In a small robot arm's base, a servo horn drives a turntable disc that rests on four balls, and this part fills the height between horn and disc. The horn is 22 mm across with four M2 threads on a 16 mm circle; the disc's underside lies 6.5 mm above it, but from base to base this varies between 6.1 and 6.9 mm. The disc and a brace on top of it, together 4 mm thick, both have an 8 mm centre hole and must be centred on the horn, which turns them with up to 1.47 N·m; 300 arms are built a year.

If the part is too tall, the disc lifts off its balls; too short, and the screws pull the horn up. One fixed height can't suit a spread of 0.8 mm, so the spacer is made in nine grades, 0.1 mm apart, and each base takes the one that fits. This is the middle grade, 6.5 mm.

Turning suits that well: black acetal bar is turned, then faced to its grade, and the four 2.4 mm screw holes are drilled in a jig. The body has the horn's full 22 mm diameter, so the clamped faces match.

A 7.6 mm pilot rises 3.6 mm through disc and brace. It centres both on the spacer, within 0.2 mm, and stays 0.4 mm below the brace's top, so it doesn't stand proud. Only the four M2 screws centre the spacer itself on the horn, and their 2.4 mm holes leave it 0.2 mm of play either way. A 0.3 mm chamfer leads the pilot in. A 4.8 mm bore runs through the middle.

The part in CadQuery (millimetres):

```python
"""Turntable spacer."""

import cadquery as cq

HEAVY = 2
LEAD_CHAMFER = 0.3
M2_HOLE = 2.4
GRID = 8  # from the horn's axis to each screw hole
CENTRE_HOLE = 8
HORN_HOLES = [(GRID, 0), (0, GRID), (-GRID, 0), (0, -GRID)]
SERVO_HALF = 16
HORN_D = 22
HORN_FACE = 21
BOX_H = 39
BALL_TOP = 9.5
DISC_Z = BOX_H + BALL_TOP
SPACER_H = DISC_Z - (BOX_H - HEAVY - SERVO_HALF + HORN_FACE)
SPACER_BORE = 4.8
PILOT_D, PILOT_H = CENTRE_HOLE - 0.4, 3.6  # centres disc and lower brace

spacer = (
    cq.Workplane("XY")
    .circle(HORN_D / 2)
    .extrude(SPACER_H)
    .faces(">Z")
    .workplane()
    .circle(PILOT_D / 2)
    .extrude(PILOT_H)
    .faces(">Z")
    .edges()
    .chamfer(LEAD_CHAMFER)
    .faces(">Z")
    .workplane()
    .hole(SPACER_BORE)
    .pushPoints(HORN_HOLES)
    .hole(M2_HOLE)
)

result = spacer
```
